When a tracked mower turns against a kerb, its track beam is pushed sideways, and four legs inside the side walls carry that push up to the frame's rails. Measured from the leg's foot, which is level with the wall's lower edge, the rail's underside is 149 mm up. The worst push on one leg is 917 N, acting 44 mm below the foot and square to the wall. The rail is 30 mm wide and lies against the wall. A moving deck passes 25 mm from the wall's inner face, and a 5 mm gusset stands on the outer face opposite the leg's front edge. The place is wet and muddy. The yearly need is 2,400.

The greatest bending is at the rail: 917 N × (44 + 149) mm = 177 N·m. A flat bar against the wall would be weak in this direction, so I use a closed section.

Box tube of 20 × 40 × 2 in S235 has a section modulus of about 1,350 mm³ across its 20 mm side. The stress is then 131 MPa against a yield of 235, even if the wall gives no help. The 20 mm depth leaves 5 mm to the passing deck. The 40 mm side lies along the wall, and one of the tube's walls can stand directly behind the gusset.

The leg is a plain saw cut, 149 mm long with square ends, so it needs no drilling or fixture of its own. The lower end stays open, so that water and coating liquid drain out.

CAD program (FreeCAD, mm):

```python
"""Frame leg."""

import FreeCAD as App
import Part
from FreeCAD import Vector

RAIL_W, RAIL_H, RAIL_WALL, RAIL_Z = 30, 40, 3, 318
LEG_W, LEG_DEEP, LEG_WALL = 20, 40, 2  # box legs inside the side plates take the idlers' side loads up to the rails
BEAM_T = 4
BEAM_TOP = 153


def rounded_box(w, h, length, radius):
    box = Part.makeBox(w, h, length, Vector(-w / 2, -h / 2, 0))
    corners = [e for e in box.Edges if e.BoundBox.ZLength > length / 2]
    return box.makeFillet(radius, corners)


def box_section(length, w=RAIL_W, h=RAIL_H, wall=RAIL_WALL):
    outer = rounded_box(w, h, length, 2 * wall)
    inner = rounded_box(w - 2 * wall, h - 2 * wall, length, wall)
    return outer.cut(inner)


LEG_L = RAIL_Z - RAIL_H / 2 - BEAM_TOP + BEAM_T

leg = box_section(LEG_L, LEG_W, LEG_DEEP, LEG_WALL)

result = leg
Part.show(result)
```
